The elbow housing joins a robot's upper arm to its rolling forearm. Datum: the elbow axis, along y; the roll axis runs along x, 160 mm above it.
- Elbow reducer: 116 mm pilot, twelve M6 on 128 mm, face y −96. Its motor: 80 mm square, 172 long, 70 mm pilot, four M6 on 90 mm, face y −64.
- Forearm bearing: 120 mm outside, seat x 142, eight M5 on 105 mm.
- Roll reducer: 110 mm case, twelve M4 on 102 mm, face x 118, fitted from behind; its 91 mm coupling points forward.
- Roll motor: 60 mm square, z 103, x −77 to 58; plate on two M6 at x 63, y ±44, z 112; belt at x 77, changeable in place.
- Cable gland: y −90, x 14, z 160; 44 mm hole, four M3 on 86 mm.

Elbow torque peaks at 800 N m. Oily dust; 200 a year. The shoulder lifts it.

The shoulder lifts this piece, so it is aluminium, and its joined hollows suit a sand casting in A356. A barrel round the elbow motor runs up through a neck into a box round the roll drive, with walls of about 7 to 9 mm.

The front wall is left 27 mm thick because it serves two neighbours: the bearing sits in a 3 mm recess in front, and the reducer screws on from behind. A 93 mm bore between them lets the reducer's output through.

The rear opening is 112 mm wide and 115 high round the roll axis, so the 110 mm reducer passes. A 76 by 68 mm window in the far side gives access to the belt. The elbow motor slides into the barrel's 147 mm bore from its open end.

At peak torque the twelve M6 screws share 800 / 0.064 = 12.5 kN, about 1 kN each.

The model, in CadQuery:

```python
"""Elbow housing."""

from math import cos, radians, sin, tan
import cadquery as cq

ELBOW_RISE = 160
DOWN, FORE, AFT, FAR, NEAR = (cq.Vector(v) for v in ((0, 0, -1), (1, 0, 0), (-1, 0, 0), (0, 1, 0), (0, -1, 0)))
DRAFT = 1.1  # the walls of the sand castings lean by it
SLOPE = tan(radians(DRAFT))
STOCK = 2  # on cast faces that are machined
BLEND = 7
LEAD_IN = 0.5
RING_LEAD = (1, 30)  # width and angle of the lead-in that an O-ring passes
PITCH = {2: 0.4, 2.5: 0.45, 3: 0.5, 4: 0.7, 5: 0.8, 6: 1, 8: 1.25, 10: 1.5, 12: 1.75}
CORE = {2: 1.6, 2.5: 2.05, 3: 2.5, 4: 3.3, 5: 4.2, 6: 5, 8: 6.8, 10: 8.5, 12: 10.2}
CLEAR = {2: 2.4, 2.5: 2.9, 3: 3.4, 4: 4.5, 5: 5.5, 6: 6.6, 8: 9, 10: 11, 12: 13.5}
OUTLET_THREAD, OUTLET_PITCH, OUTLET_LENGTH, OUTLET_SINK = 10, 1, 8, 1  # DIN 906 plugs of the grease outlets


class Holes:
    """Like holes. at: their mouths; way: the drill's direction; kind: drill, flat, ream, tap or tap through."""

    def __init__(self, at, way, d, depth, kind="drill", pitch=0):
        self.at, self.way, self.d, self.depth, self.kind, self.pitch = at, way, d, depth, kind, pitch

    @property
    def lead(self):
        return self.pitch or PITCH[self.d]

    @property
    def core(self):
        return self.d - self.pitch if self.pitch else CORE[self.d]


class Seat:
    """A machined bore with a lead-in at its mouth; angle: of the lead-in to the axis."""

    def __init__(self, at, way, d, depth, lead=LEAD_IN, angle=45):
        self.at, self.way, self.d, self.depth, self.lead, self.angle = at, way, d, depth, lead, angle


class Motor:
    """An AC servo motor with a square flange."""

    def __init__(self, frame, pilot, circle):
        self.frame, self.pilot, self.circle = frame, pilot, circle


class Cycloid:
    """A cycloidal reducer."""

    def __init__(self, body_d, spigot, circle):
        self.body_d, self.spigot, self.circle = body_d, spigot, circle


def ring(r, count, first=0, centre=(0, 0)):
    return fan(r, [first + 360 * k / count for k in range(count)], centre)


def fan(r, angles, centre=(0, 0)):
    return [(centre[0] + r * cos(radians(a)), centre[1] + r * sin(radians(a))) for a in angles]


def grid(xs, ys):
    return [(x, y) for x in xs for y in ys]


def on_x(x, points):
    return [cq.Vector(x, y, z) for y, z in points]


def on_y(y, points):
    return [cq.Vector(x, y, z) for x, z in points]


def on_z(z, points):
    return [cq.Vector(x, y, z) for x, y in points]


MOTOR_3 = Motor(80, 70, 90)
CYCLOID_3 = Cycloid(116, 7, 128)


def case_holes(unit):
    return ring(unit.circle / 2, 12)


def flange_holes(motor, centre=(0, 0)):
    return ring(motor.circle / 2, 4, 45, centre)


MARK_D, MARK = 3, 3  # the two marks of an axis face each other across its seam at zero
J3_OUTLET = (195, 81, -85.5)
ZERO_PAD, ZERO_PLATE, ZERO_HOLES = (17, 34), (12, 25, 1), (-6.5, 6.5)
J3_PAD_R = 84.5
GLAND_BORE = 44
GLAND_SCREWS = ring(43, 4)


def zero_holes(x, y, z):
    return Holes(on_x(x, [(y, z + dz) for dz in ZERO_HOLES]), AFT, 2, 5, "tap")


def outlet(name, at, way, d, depth):
    """The plug's thread, and the way on from it to the reducer's grease."""
    return {name: Holes([at], way, OUTLET_THREAD, OUTLET_SINK + OUTLET_LENGTH + 1, "tap", OUTLET_PITCH), f"{name} way": Holes([at], way, d, depth)}


def barrel_outlet(name, centre, place, depth):
    angle, r, y = place
    out = on_y(0, fan(1, [angle]))[0]
    return outlet(name, centre + FAR * y + out * r, -out, 5, depth)


J3_FACE = -96


def lifted(points, z):
    return [(a, b + z) for a, b in points]


ELBOW_R = 82.5
ELBOW_BORE = 73.5
ELBOW_END = 127
ELBOW_WALL = 7
HEAD_REAR, HEAD_FRONT, HEAD_HALF, HEAD_BEVEL, HEAD_TAPER = -78, 145, 69, 14, 0.53
NECK_ROWS = [(-18, 79, 37), (94, 124, 53)]  # height, front, half width
NECK_REAR, NECK_BEVEL = -74, 17
HEAD_PADS, HEAD_PAD, HEAD_PAD_TOP = (-39, 61), (20, 68), 239
ELBOW_GLAND_X, ELBOW_GLAND_Y, ELBOW_BOSS_D = 14, -90, 100
ELBOW_CAP_SCREWS = ring(72, 4, 45)
J3_MOTOR_Y, J3_WALL_Y = -64, -77
BACK_OPENING = [(33, 68), (33, 101), (56, 101), (56, 216)]
BACK_SCREWS = grid((-61, 61), (125, 195)) + grid((-30, 30), (221,)) + grid((-25, 25), (61.5,))
WINDOW_AT, WINDOW, WINDOW_PAD, WINDOW_Y = (60, ELBOW_RISE), (76, 68), (100, 96), HEAD_HALF + 1  # in the far side, to fit and tension the J4 belt
WINDOW_SCREWS = grid((-44, 44), (-40, 40))
J4_BEARING = (55, 120, 15)
J4_SINK = 3
J4_OUTER_SCREWS = ring(52.5, 8, 7.5)
J4_RING_D = 136
J4_WALL = 27
J4_BORE = 93
J4_CASE_D = 110
J4_CASE_SCREWS = ring(51, 12)
J4_MOTOR_X = 58
J4_PLATE = 5
J4_PLATE_SCREWS = grid((-44, 44), [ELBOW_RISE - 48])
ELBOW_SEATS = {
    "J3 case pilot": Seat(FAR * J3_FACE, FAR, CYCLOID_3.body_d, CYCLOID_3.spigot + 1, *RING_LEAD),
    "J3 motor pilot": Seat(FAR * J3_MOTOR_Y, NEAR, MOTOR_3.pilot, 18),
    "J4 bearing": Seat(cq.Vector(HEAD_FRONT, 0, ELBOW_RISE), AFT, J4_BEARING[1], J4_SINK),
    "J4 bore": Seat(cq.Vector(HEAD_FRONT - J4_SINK, 0, ELBOW_RISE), AFT, J4_BORE, J4_WALL - J4_SINK)}
ELBOW_HOLES = {
    "J3 case screws": Holes(on_y(J3_FACE, case_holes(CYCLOID_3)), FAR, 6, J3_WALL_Y - J3_FACE, "tap through"),
    "J3 motor screws": Holes(on_y(J3_MOTOR_Y, flange_holes(MOTOR_3)), NEAR, 6, 12, "tap"),
    **barrel_outlet("J3 outlet", cq.Vector(0, 0, 0), J3_OUTLET, 27),
    "cap screws": Holes(on_y(ELBOW_END, ELBOW_CAP_SCREWS), NEAR, 4, 12.5, "tap"),
    "gland screws": Holes(on_y(ELBOW_GLAND_Y, [(ELBOW_GLAND_X + x, ELBOW_RISE + z) for x, z in GLAND_SCREWS]), FAR, 3, 7, "tap"),
    "J4 bearing screws": Holes(on_x(HEAD_FRONT - J4_SINK, lifted(J4_OUTER_SCREWS, ELBOW_RISE)), AFT, 5, 12, "tap"),
    "J4 screw reliefs": Holes(on_x(HEAD_FRONT - J4_SINK, lifted(J4_CASE_SCREWS, ELBOW_RISE)), AFT, CLEAR[4], J4_WALL - J4_SINK - 12),
    "J4 case screws": Holes(on_x(HEAD_FRONT - J4_WALL, lifted(J4_CASE_SCREWS, ELBOW_RISE)), FORE, 4, 12, "tap through"),
    "window screws": Holes(on_y(WINDOW_Y, [(WINDOW_AT[0] + x, WINDOW_AT[1] + z) for x, z in WINDOW_SCREWS]), NEAR, 4, ELBOW_WALL + 1, "tap through"),
    "zero mark": Holes([cq.Vector(HEAD_FRONT - 5, HEAD_HALF, ELBOW_RISE)], NEAR, MARK_D, MARK),
    "lug faces": Holes(on_x(J4_MOTOR_X + J4_PLATE - 3, J4_PLATE_SCREWS), FORE, 19, 3, "flat"),
    "plate screws": Holes(on_x(J4_MOTOR_X + J4_PLATE, J4_PLATE_SCREWS), FORE, 6, 14, "tap"),
    "cover screws": Holes(on_x(HEAD_REAR, BACK_SCREWS), FORE, 4, 8.5, "tap"),
    "pads": Holes(on_z(HEAD_PAD_TOP, grid(HEAD_PADS, (-22, 22))), DOWN, 6, 9, "tap"),
    "zero plate": zero_holes(J3_PAD_R, J3_FACE + ZERO_PLATE[0] / 2 + 0.5, 0)}


def mirrored(half):
    """An outline that is symmetric about its second axis."""
    return half + [(-a, b) for a, b in half[::-1] if a]


def rounded(width, height, radius):
    return cq.Sketch().rect(width, height).vertices().fillet(radius)


def prism(points, start, end, z=0):
    """The outline, drawn in (y, z), from start to end along x."""
    return cq.Workplane("YZ", origin=(start, 0, z)).polyline(points).close().extrude(end - start)


def facing(way, at):
    """A workplane whose normal is way."""
    return cq.Workplane(cq.Plane(at, FORE if way.y else FAR, way))


def drafted(section, at, way, length):
    """A prism that is widest at the mould's parting, where it starts."""
    return facing(way, at).placeSketch(section).extrude(length, taper=DRAFT)


def lathe(at, way):
    """A workplane for profiles of (radius, height along way)."""
    side = FORE if way.y else FAR
    return cq.Workplane(cq.Plane(at, side, side.cross(way)))


def turned(profile, at, way):
    """A solid of revolution from points (radius, height along way)."""
    return lathe(at, way).polyline(profile).close().revolve(360, (0, 0, 0), (0, 1, 0))


def rod(d, at, way, length):
    return facing(way, at).circle(d / 2).extrude(length)


def drill(body, *patterns):
    """Cuts hole patterns. A blind tapped hole is drilled two pitches deeper than its thread."""
    tools = cq.Workplane("XY")
    for holes in patterns:
        r, rise = holes.d / 2, 0.5
        profile = [(0, -rise), (r, -rise), (r, holes.depth), (0, holes.depth)]
        if holes.kind == "tap":
            profile[3:] = [(holes.core / 2, holes.depth), (holes.core / 2, holes.depth + 2 * holes.lead), (0, holes.depth + 2 * holes.lead)]
        for p in holes.at:
            tools.add(turned(profile, p, holes.way))
    return body.cut(tools)


def bore(body, *seats):
    for s in seats:
        r = s.d / 2
        body = body.cut(turned([(0, 0), (r + s.lead, 0), (r, s.lead / tan(radians(s.angle))), (r, s.depth), (0, s.depth)], s.at, s.way))
    return body


def head_body(inset=0):
    """The box round the J4 drive; its front runs out into a round."""
    half, flat = HEAD_HALF - inset, HEAD_HALF - HEAD_BEVEL - inset * 0.4
    section = mirrored([(0, -half - flat * SLOPE), (flat, -half), (half, -flat), (half, flat), (flat, half), (0, half + flat * SLOPE)])
    front = J4_RING_D / 2 + 0.5 - inset * 1.1
    cone = turned([(0, -230), (front + 60 * HEAD_TAPER, -230), (front + 60 * HEAD_TAPER, -60), (front, 0), (0, 0)], (HEAD_FRONT, 0, ELBOW_RISE), FORE)
    return prism(section, HEAD_REAR + (inset and 13), HEAD_FRONT - (inset and J4_WALL + STOCK), ELBOW_RISE).intersect(cone)


def neck_body(inset=0, rise=0):
    (z0, *low), (z1, *high) = NECK_ROWS
    sections = []
    for z in (z0, z1 + rise):
        front, half = (a + (b - a) * (z - z0) / (z1 - z0) - inset for a, b in zip(low, high))
        rear, bevel = NECK_REAR + (inset and 9), NECK_BEVEL - inset * 0.6
        points = [(rear - half * SLOPE, 0), (rear, -half), (front - bevel, -half), (front, bevel - half), (front + (half - bevel) * SLOPE * 1.2, 0), (front, half - bevel), (front - bevel, half), (rear, half)]
        sections.append(cq.Wire.makePolygon(on_z(z, points), close=True))
    return cq.Workplane(obj=cq.Solid.makeLoft(sections, True))


def elbow_skin():
    barrel = cq.Sketch().circle(ELBOW_R)
    skin = (
        drafted(barrel, (0, 0, 0), NEAR, -J3_FACE)
        .union(drafted(barrel, (0, 0, 0), FAR, ELBOW_END))
        .union(neck_body())
    )
    skin = (
        skin.edges()
        .filter(lambda e: e.BoundingBox().zmax < ELBOW_R + 1 and 24 < abs(e.Center().y) < 60 and e.BoundingBox().ylen < 20)
        .fillet(BLEND)
    )
    skin = skin.union(head_body()).union(prism(mirrored([(44, 52), (49, 95)]), HEAD_REAR, NECK_REAR + 3))
    r, rise = ELBOW_BOSS_D / 2, -ELBOW_GLAND_Y - HEAD_HALF
    boss = (
        lathe((ELBOW_GLAND_X, -HEAD_HALF, ELBOW_RISE), NEAR)
        .moveTo(0, -1)
        .lineTo(r + 4.5, -1)
        .lineTo(r + 4.5, 0)
        .threePointArc((r + 1.7, 1.2), (r + 0.5, 4))
        .lineTo(r, rise)
        .lineTo(0, rise)
        .close()
        .revolve(360, (0, 0, 0), (0, 1, 0))
    )
    skin = skin.union(boss)
    for x in HEAD_PADS:
        pad, at = rounded(HEAD_PAD[0], 14.5, 2), (x, 0, HEAD_PAD_TOP + 0.5 - 14.5 / 2)
        skin = skin.union(drafted(pad, at, NEAR, HEAD_PAD[1] / 2).union(drafted(pad, at, FAR, HEAD_PAD[1] / 2)))
    # the belt cover's seat
    return skin.union(drafted(rounded(*WINDOW_PAD, 8), (WINDOW_AT[0], HEAD_HALF - 1, WINDOW_AT[1]), FAR, WINDOW_Y - HEAD_HALF + 1))


def elbow_pad():
    """The pad of a zero plate on a barrel's front, beside the seam."""
    return (
        cq.Workplane("XY", origin=(J3_PAD_R - 8, J3_FACE, 0))
        .box(8, *ZERO_PAD, centered=(False, False, True))
        .edges("|X and >Y")
        .fillet(3)
    )


def elbow_room():
    # Barrel, neck and box in one hollow
    room = (
        head_body(ELBOW_WALL)
        .union(neck_body(ELBOW_WALL, 8))
        .union(rod(2 * ELBOW_BORE, FAR * J3_WALL_Y, FAR, ELBOW_END - J3_WALL_Y + 25))
        .union(prism(mirrored(BACK_OPENING), HEAD_REAR - 25, HEAD_REAR + 20).edges("|X").fillet(5))
        .union(rod(GLAND_BORE, (ELBOW_GLAND_X, ELBOW_GLAND_Y - 22, ELBOW_RISE), FAR, 55))
    )
    funnel = turned([(0, 0), (32, 0), (38, 20), (0, 20)], (ELBOW_GLAND_X, ELBOW_GLAND_Y + 10, ELBOW_RISE), FAR)
    room = room.union(funnel.faces("<Y").edges().fillet(4))
    room = room.union(rod(J4_BORE - 2 * STOCK, (HEAD_FRONT + 25, 0, ELBOW_RISE), AFT, J4_WALL + 30))
    window = facing(FAR, (WINDOW_AT[0], HEAD_HALF - 12, WINDOW_AT[1])).rect(*WINDOW).extrude(WINDOW_Y + 22 - (HEAD_HALF - 12))
    room = room.union(window.edges("|Y").fillet(8))
    side = MOTOR_3.frame + 2
    wall = facing(FAR, (0, J3_WALL_Y - 1, 0)).rect(side, side).extrude(J3_MOTOR_Y + STOCK - (J3_WALL_Y - 1))
    room = room.cut(wall.edges("|Y").fillet(10))
    room = room.union(turned([(0, -25), (CYCLOID_3.body_d / 2 - STOCK, -25), (CYCLOID_3.body_d / 2 - STOCK, 14), (MOTOR_3.pilot / 2 - STOCK, 14), (MOTOR_3.pilot / 2 - STOCK, 35), (0, 35)], FAR * J3_FACE, FAR))
    room = room.cut(cq.Workplane("XZ", origin=(0, ELBOW_END + 30, 0)).pushPoints(ELBOW_CAP_SCREWS).circle(14 / 2).extrude(48))
    for y, z in J4_PLATE_SCREWS:
        room = room.cut(rod(15, (J4_MOTOR_X + J4_PLATE - STOCK, y, z), FORE, 60))
        room = room.cut(prism([(y, z - 4), (y * 1.5, z - 4), (y * 1.5, z + 4), (y, z + 4)], J4_MOTOR_X + J4_PLATE + 3, HEAD_FRONT))
    return room


part = elbow_skin().union(elbow_pad()).cut(elbow_room())
part = part.cut(rod(2 * ELBOW_BORE - 26, FAR * J3_MOTOR_Y, FAR, STOCK + 1))
part = part.cut(rod(J4_CASE_D + 4, (HEAD_FRONT - J4_WALL, 0, ELBOW_RISE), AFT, STOCK + 1))
part = bore(part, *ELBOW_SEATS.values())
part = drill(part, *[h for h in ELBOW_HOLES.values() if h.kind in ("flat", "drill")])
part = drill(part, *[h for h in ELBOW_HOLES.values() if h.kind not in ("flat", "drill")])

result = part
```
